The rover's wheels are closed by a plain dark cover, and the customer wants them to read as spoked spacecraft wheels from a few metres away. Design the piece that does this.

It has to suit the following, measured from the wheel's axis:
- The cover's outer face is flat to 48 mm diameter, then falls away at 10° to its edge at 121 mm.
- A 20 mm threaded stem passes through the middle.
- The stem's head, 46 mm across, clamps the piece against the cover with about 2 kN.
- Nothing may stand beyond the cover's edge, or catch a hand or a cable.
- Dust, gravel and wiping down.

Eight a year are needed.

A flat ring with six arms, cut in one piece from 1.5 mm 5052 sheet, gives the spoked look with no fastener of its own: the stem's head holds it. The ring is 45 mm outside with a 20.4 mm hole, so it hides under the 46 mm head and only the arms show. It stops 0.5 mm short of the head's edge. A 34 mm ring would leave six slots under the head, between the arms, 1.5 mm high and 6 mm deep: they would hold grit, and no cloth would reach in.

Each arm is 9 mm wide. It is bent down by about 10° at a radius of 24.3 mm, just outside the head, so the head clamps flat metal and the arm follows the cover's slope. The arms end 56.5 mm from the axis, about 4 mm short of the cover's edge. Their ends stand 1.5 mm above the cover, where square corners could catch a hand, so the corners are rounded to a 4 mm radius.

5052 takes the bend at an inner radius of 1.5 mm. Tumbling takes the sharpness off the laser-cut edges, and gold anodising makes the arms stand out on the dark cover.

CAD program (CadQuery, mm):

```python
"""Spoke star."""

import math
import cadquery as cq

STEM_D = 20
COVER_FLAT_R = 24
COVER_SLOPE = 10
SPOKES, SPOKE_W, SPOKE_L, SPOKE_END_R, STAR_T, STAR_R = 6, 9, 33, 4, 1.5, 22.5  # the ring fills the room under the stem's head


def polar(r, degrees):
    return r * math.cos(math.radians(degrees)), r * math.sin(math.radians(degrees))


def make_spoke_star():
    run, drop = polar(SPOKE_L, COVER_SLOPE)
    bend_x, end_x = COVER_FLAT_R + 0.3, COVER_FLAT_R + run
    slope = math.atan2(drop, end_x - bend_x)
    top_bend_x = bend_x + STAR_T * math.tan(slope / 2)

    spoke = (
        cq.Workplane("XZ")
        .polyline([
            (STAR_R - 3, 0),
            (bend_x, 0),
            (end_x, -drop),
            (end_x + STAR_T * math.sin(slope), -drop + STAR_T * math.cos(slope)),
            (top_bend_x, STAR_T),
            (STAR_R - 3, STAR_T),
        ])
        .close()
        .extrude(SPOKE_W / 2, both=True)
    )
    spoke = spoke.edges(cq.selectors.NearestToPointSelector((bend_x, 0, 0))).fillet(STAR_T)
    spoke = spoke.edges(cq.selectors.NearestToPointSelector((top_bend_x, 0, STAR_T))).fillet(2 * STAR_T)
    spoke = spoke.faces(">X").edges("#Y").fillet(SPOKE_END_R)  # the free end's corners, so that they don't catch a hand

    star = cq.Workplane("XY").circle(STAR_R).circle((STEM_D + 0.4) / 2).extrude(STAR_T)
    for i in range(SPOKES):
        star = star.union(spoke.rotate((0, 0, 0), (0, 0, 1), i * 360 / SPOKES))
    return star


result = make_spoke_star()
```
